The roof of a rover's plastic body has a service hatch, closed by a flat metal plate. Fine abrasive dust must not get in between them. Positions are from the centre of the opening.

1. Opening: 280 x 190 mm, corner radius 8 mm.
2. Plate: reaches at least 22 mm past the opening on every side.
3. When screwed down, the plate rests on metal stops, 2 mm above the roof.
4. Holes 9.5 mm across pass through the roof at 97 mm to either side and 113 mm to front and rear. The seal must stay clear of them. A metal post, 9 mm across, stands in each; the roof lies on its 14 mm shoulder, which covers the hole from below.
5. The hatch is opened often for service, and the seal must stay on the plate when it is lifted.
6. 40 a year.

Metal stops fix the gap at 2 mm, so the seal only has to be soft and thicker than that. Foam 3 mm thick is squeezed by a third, enough to follow a moulded roof that is never quite flat.

The frame is 6 mm wide and starts 1 mm outside the opening, so its inner edge does not hang into the hatch. That makes it 282 x 192 mm inside and 294 x 204 mm outside. It keeps about 6 mm from the four holes.

It is cut in one piece by laser from self-adhesive sheet and stuck to the plate. A strip wound round the opening would need a butt joint, where dust could creep through. The corners follow the opening's radius, so the width stays 6 mm all the way round.

The model, in build123d:

```python
"""Hatch gasket. The centre of the opening lies at x = 0, y = 73; the front is toward -y."""

from build123d import *

def both_sides(*points):
    """The closed outline of which the points are the half at +x."""
    return [*points, *[(-x, y) for x, y in reversed(points) if x]]


GASKET_T = 3
GASKET_W = 6
HATCH = both_sides((140, -22), (140, 168))


def outline(points, radius=0, plane=Plane.XY):
    """A sketch through the points, with its corners rounded."""
    with BuildSketch(plane) as sketch:
        Polygon(*points, align=None)
        if radius:
            fillet(sketch.vertices(), radius)
    return sketch.sketch


OPENING_R = 8


def grown(sketch, by):
    with BuildSketch() as larger:
        add(sketch)
        offset(amount=by)
    return larger.sketch


opening = outline(HATCH, OPENING_R)

with BuildPart() as frame:
    with BuildSketch():
        add(grown(opening, 1 + GASKET_W))
        add(grown(opening, 1), mode=Mode.SUBTRACT)
    extrude(amount=GASKET_T)

result = frame.part
```
